- Carries a lidar outside a van's skin. One design must serve both flanks and the tail.
- Datum: the upright skin is y = 0, with y outward; z = 0 is the level of the lidar's base.
- Lidar: 103 across, 72 high, 0.83 kg; central M6 thread, two 4 mm pins 89 apart along the skin, and a cable leaving its base 17 from the centre.
- The skin is 4 mm plastic with a 24 mm cable hole at z = -60.
- Stand out 200 at most, for a gate.
- Passers-by knock it: 300 N sideways at its outer end.
- The lidar is changed from outside. Weather and washing.
- 60 a year.

A hollow box with a closed back, holes from three sides and soft corners would need a mould with slides; 60 a year don't pay for one. I sinter it in PA12 with 4 mm walls, 5 in the underside, and paint it.

The lidar's axis is 76 out, which leaves 24 between it and the skin. The bracket ends at 138, about 10 beyond the lidar, so a wall or post meets the bracket first.

Thin plastic doesn't hold screws well, so the back is a full wall, 164 x 160, for adhesive. 300 N at 138 is 41 N m, about 0.06 MPa across that face. A 50 mm hole in it clears the skin's cable hole even if the bracket is bonded a little off.

The underside rises toward the front. A 20 mm hole in it lets a driver and an 18 mm washer up to the lidar's screw.

With the driver's hole alone, water that gets in would stand up to 21 deep against the back wall, about 0.1 l, before it ran out. So the underside has an upright 8 mm drain hole in the middle of its width, centred 9 from the skin. Its edge is 1 from the back wall's inside, which holds back only 0.3 of water.

Spray through the driver's hole could still go on through the skin's cable hole into the van. I ask the skin's designer for a rubber grommet there, for a 24 mm hole in a 4 mm panel, that grips the 7 mm cable and is fitted before the bracket is bonded on. At most 36 across, it has 7 all round it in the back's 50 mm hole. No cable can then be drawn out of the van, so I ask the harness's designer for about 100 of slack inside the bracket: the plug then comes up through the 13 mm cable hole when the lidar is lifted off from outside.

CAD program (build123d, mm):

```python
"""Lidar bracket."""

from build123d import *

LIDAR_PIN_X = 44.5
BRACKET_OUT = 138
BRACKET_HIGH = 160
BRACKET_SEAT = 76
PRINT_WALL = 4
LIDAR_CABLE_Y = 17
DRIVER_HOLE = 20
DRAIN_HOLE = 8
DRAIN_Y = 9  # from the skin, at the hollow's lowest point


def outline(points, radius=0):
    """A polygon as a sketch; a third number at a point is that corner's own radius."""
    if sum(a[0] * b[1] - a[1] * b[0] for a, b in zip(points, points[1:] + points[:1])) < 0:
        points = points[::-1]
    with BuildSketch() as sketch:
        Polygon(*[p[:2] for p in points], align=None)
        for p in points:
            if r := p[2] if len(p) > 2 else radius:
                fillet(sketch.vertices().sort_by_distance((p[0], p[1], 0))[0], r)
    return sketch.sketch


def symmetric(half):
    return half + [(-p[0], *p[1:]) for p in half[::-1]]


def rod(d, start, end):
    """A cylinder between two points."""
    start, end = Vector(start), Vector(end)
    return Solid.make_cylinder(d / 2, (end - start).length, Plane(start, z_dir=end - start))


def block(xs, ys, zs):
    """A box between two values on each axis."""
    return Solid.make_box(*(abs(b - a) for a, b in (xs, ys, zs)), Plane((min(xs), min(ys), min(zs))))


def lidar_holes(x, y, z):
    """The screw, pin and cable holes of a lidar that stands at that point on a printed wall."""
    return [rod(d, (x + u, y + v, z + 1), (x + u, y + v, z - 2 * PRINT_WALL)) for u, v, d in ((0, 0, 6.6), (LIDAR_PIN_X, 0, 4.5), (-LIDAR_PIN_X, 0, 4.5), (0, LIDAR_CABLE_Y, 13))]


def bracket_body(under):
    """Stands out toward -Y from a wall at y = 0, with its top at z = 0."""
    side_view = outline([(under, -under, 0), (under - BRACKET_OUT, -under, 12 - under), (under + 6 - BRACKET_OUT, 45 + under - BRACKET_HIGH, 30 - under), (under, under - BRACKET_HIGH, 0)])
    plan = outline(symmetric([(82 - under, under, 0), (66 - under, under - BRACKET_OUT - 1, 45 - under)]))
    with BuildPart() as part:
        extrude(plan, -BRACKET_HIGH)
        extrude(Plane.YZ * side_view, 100, both=True, mode=Mode.INTERSECT)
    return part.part


outer, room = bracket_body(0), bracket_body(PRINT_WALL)
with BuildPart() as part:
    add(outer)
    add(room & block((-100, 100), (-200, -PRINT_WALL), (-200, 0)), mode=Mode.SUBTRACT)
    add([*lidar_holes(0, -BRACKET_SEAT, 0), rod(DRIVER_HOLE, (0, -BRACKET_SEAT, -BRACKET_HIGH), (0, -BRACKET_SEAT, -80)), rod(50, (0, 1, -60), (0, -10, -60)), rod(DRAIN_HOLE, (0, -DRAIN_Y, -BRACKET_HIGH), (0, -DRAIN_Y, -140))], mode=Mode.SUBTRACT)

result = part.part
```
